The electrics bay of a combat robot has a 12 mm aluminium rail on each side, with two large windows in it. Chips and dirt from the wheels must stay out, and the team wants to look in. The same cover should fit both sides.

Datum: the lower front fixing; x to the rear, z up.
- M4 threads in the rail at x = 0, 87 and 314, each at z = 0 and 130.
- Windows, with 18 mm corner radii: x = −1 to 59, z = 1 to 127; and x = 115 to 313, z = 7 to 127.
- A round nut flange, 28 across and 5 thick, stands on the rail at x = 87, z = 86.5.
- A 1.5 mm aerial wire must pass at x = 277, z = 61.

Walls limit you to x = −12 to 329 and z = −17 to 143. There is no load but flying dirt. The bay may warm by 40 °C. Two a year.

Clear, tough and insulating next to live terminals: that points to polycarbonate. At 1 mm it can be laser-cut flat.

The sheet reaches 7 mm past the screws all round, 328 × 144 mm with 7 mm corners. It covers both windows and stays inside the bay's walls.

Polycarbonate grows more than the aluminium behind it: 42 × 10⁻⁶ × 314 mm × 40 °C = 0.5 mm between the end screws. The holes are therefore 5.0 mm for M4, which allows 1 mm in all.

A 30 mm opening clears the nut flange by 1 mm all round, so the sheet can lie flat on the rail. The aerial gets a 6 mm hole. Only one side uses it, but with it in both sheets the two are identical. Left open, these holes would let chips in: up to 6 mm through the unused one, and up to 4.5 mm beside the wire in the other. A 15 mm square of clear tape therefore covers each, stuck on from inside the bay with at least 4.5 mm of hold all round. Where the aerial passes, the tape is slit from one edge to its middle, and closes round the wire.

CAD program (build123d, mm):

```python
"""Rail screen, drawn flat: x to the rear, y up, thickness along z. The lower front fixing is at (843, 49), not at the origin."""

from build123d import *

CLEAR = {3: 3.4, 4: 4.5, 5: 5.5, 6: 6.6, 8: 9, 10: 11, 12: 13}  # clearance holes
SCREEN_T, SCREEN_EDGE = 1, 7  # clear sheet over the windows round the electrics
RAIL_SCREEN_Y, RAIL_SCREEN_Z, AERIAL_AT, AERIAL_HOLE = (843, 930, 1157), (49, 179), (1120, 110), 6  # clear tape closes the aerial's hole in both sheets
TYRE_D = 264
AXLE_Z = TYRE_D / 2
FRONT_Y = 422
CHAIN_PITCH = 12.7
LINK_RUN = 40
BACK_Y = FRONT_Y + LINK_RUN * CHAIN_PITCH
ECCENTRIC = 3.5
NUT_FLANGE = (28, 5)
AXLE_HOLE_Z = AXLE_Z + ECCENTRIC
RAIL_SCREEN_SCREWS = [(y, z) for y in RAIL_SCREEN_Y for z in RAIL_SCREEN_Z]


def screen(screws, *openings):
    """A sheet that reaches a little past its screws; openings are (place, diameter)."""
    (x0, y0), (x1, y1) = min(screws), max(screws)
    with BuildPart() as sheet:
        with BuildSketch():
            with Locations(((x0 + x1) / 2, (y0 + y1) / 2)):
                RectangleRounded(x1 - x0 + 2 * SCREEN_EDGE, y1 - y0 + 2 * SCREEN_EDGE, SCREEN_EDGE)
        extrude(amount=SCREEN_T)
        for place, d in [*[(place, CLEAR[4] + 0.5) for place in screws], *openings]:
            with Locations(place):
                Hole(d / 2)
    return sheet.part


result = screen(RAIL_SCREEN_SCREWS, ((BACK_Y, AXLE_HOLE_Z), NUT_FLANGE[0] + 2), (AERIAL_AT, AERIAL_HOLE))
```
